- Fixed inner half of a drone's folding arm, from the body to the hinge. Distances are from the drone's centre.
- Two body clamps with 35.2 mm bores grip it at 101 and 156 mm; each is 10 mm wide. It may start at 92 mm.
- In the inner clamp, a screw with a 3.5 mm dog point comes down from above and must fix the arm's roll and reach.
- The hinge socket has the same bore; the tube butts in it at 293.5 mm. A 4 mm blind rivet enters from above at 282 mm.
- Inside lies a 9.5 mm cable in a loose coil, 31.5 mm over its outside.
- Load: 137 N upward at the rotor, 605 mm out, with vibration.
- Outdoors, in spray. 2,000 a year.

Sockets and cable fix this tube from both sides. The clamps take 35 mm drawn tube, and the coil needs 31.5 mm inside, so a 1.5 mm wall with its 32 mm bore is about as thick as I can go.

Bending is highest where the tube leaves the outer clamp, 161 mm out: 137 N x 444 mm = 61 N m. The section modulus is 1,268 mm³, so the stress is 48 MPa. In 7075-T6 that leaves a wide margin for vibration and for the two holes.

The piece is sawn to 201.5 mm, drilled in a jig and anodised. Both holes go through the top wall only. One is 3.6 mm, 9 mm from the inner end, and fits the dog point closely, so every replacement arm comes out at the same roll and reach. The other is 4.1 mm for the rivet, 11.5 mm from the outer end.

The part in CadQuery (millimetres):

```python
"""Inner tube. It runs outward along z from its inner end, which lies 92 mm from the drone's centre; -x is up."""

import cadquery as cq

FOLD_R = 305
CLAMP_AT = (101, 156)
DOG_HOLE_D = 3.6
TUBE_D = 35
INNER_WALL = 1.5
TUBE_START_R = 92
SOCKET_FLOOR = 10
PIN_HOLE_D = 4.1
TUBE_RIM_T = 1.5
FORK_PIN_X = -23
TUBE_STOP = SOCKET_FLOOR + TUBE_RIM_T  # from the hinge's parting face, 305 mm out, back to the tube's end; a cable guide's 1.5 mm flange lies between that end and the socket's floor
INNER_TUBE_L = FOLD_R - TUBE_STOP - TUBE_START_R
INNER_TUBE_HOLES = [(CLAMP_AT[0] - TUBE_START_R, DOG_HOLE_D), (FOLD_R + FORK_PIN_X - TUBE_START_R, PIN_HOLE_D)]


def tube(d, wall, length, top_holes=()):
    """Each top hole is (height, diameter), through the wall on -x."""
    piece = cq.Workplane("XY").circle(d / 2).circle(d / 2 - wall).extrude(length)
    for z, hole_d in top_holes:
        piece = piece.cut(cq.Workplane("YZ").center(0, z).circle(hole_d / 2).extrude(-d))
    return piece


def make_inner_tube():
    return tube(TUBE_D, INNER_WALL, INNER_TUBE_L, top_holes=INNER_TUBE_HOLES)


result = make_inner_tube()
```
